A rail-bound crane tips when it runs into its end buffers. Four claws, one pair at each end, keep its wheels on the rail.

Heights are from the floor, widths from the rail's middle.

- The rail's head is 120 mm wide. Its top is at 132 mm and its underside at 121 mm; the web is 6.5 mm thick.
- The claw hangs on a flat plate across the rail, held by two M16 bolts 110 mm out, at heights 215 and 365 mm. The bolts also hold the wheel's housing.
- The plate ends 130 mm out and at a height of 400 mm. A housing wall reaches 75 mm out.
- Rail clips with their screws rise to 40 mm.
- In normal running the claw must not touch the rail.
- Load: the rail's head holds it down with 20 kN, rarely.
- 160 a year are needed.

The load is rare but heavy, and it acts in one plane. So the claw is a flat hook, laser-cut from 20 mm S235 and zinc-plated, without a weld in its load path.

Its nose reaches in to 25 mm from the rail's middle, 35 mm under the head. It stays 4 mm below the head and 5 mm beside it, so it only touches when a wheel lifts. The lowest point is at 77 mm, well above the clips.

The shank runs between the housing wall, with 3 mm to spare, and the plate's edge, which leaves about 51 mm of width. With 20 kN at the middle of the overlap, some 62 mm off the shank's centre line, the section through the lower 17.5 mm hole sees about 165 MPa. S235 yields at 225 MPa in this thickness. That is enough for an emergency, but a claw that has been hit should be inspected.

The part in FreeCAD (millimetres):

```python
"""Claw. Hangs on two of the housing's bolts and reaches under the rail's head. In a buffer stop it holds 20 kN"""

import FreeCAD as App
import Part
from FreeCAD import Vector

RAIL, SOLE_T = 120, 12  # HEB 120, EN 10365
RAIL_TOP = SOLE_T + RAIL
CHEEK_IN = 50
CHEEK_T = 25
CHEEK_OUT = CHEEK_IN + CHEEK_T
END_W = 260
END_Z = (150, 400)
END_BOLT_Y = 110
END_BOLT_Z = (215, 365)
CLAW_T = 20
CLEAR = {3: 3.4, 4: 4.5, 5: 5.5, 6: 6.6, 8: 9, 10: 11, 12: 13.5, 16: 17.5}  # ISO 273, medium

under, edge, inner, outer, top = RAIL_TOP - 15, RAIL / 2 + 5, CHEEK_OUT + 3, END_W / 2, END_Z[1] - 10

# Corners in y and z; a third number rounds that corner.
corners = [(25, under - 25, 4), (50, under - 40, 10), (110, under - 40, 15), (outer, 150), (outer, top, 8), (inner + 12, top, 8), (inner, 200), (inner, 160), (edge, 145),
           (edge, under, 4), (25, under)]
points = [Vector(-CLAW_T / 2, c[0], c[1]) for c in corners]
claw = Part.Face(Part.makePolygon(points + points[:1])).extrude(Vector(CLAW_T, 0, 0))
for u, v, radius in [c for c in corners if len(c) == 3]:
    claw = claw.makeFillet(radius, [e for e in claw.Edges if e.CenterOfMass.distanceToPoint(Vector(0, u, v)) < 0.01])

for z in END_BOLT_Z:
    claw = claw.cut(Part.makeCylinder(CLEAR[16] / 2, 2 * CLAW_T, Vector(-CLAW_T, END_BOLT_Y, z), Vector(1, 0, 0)))

result = claw
Part.show(result)
```
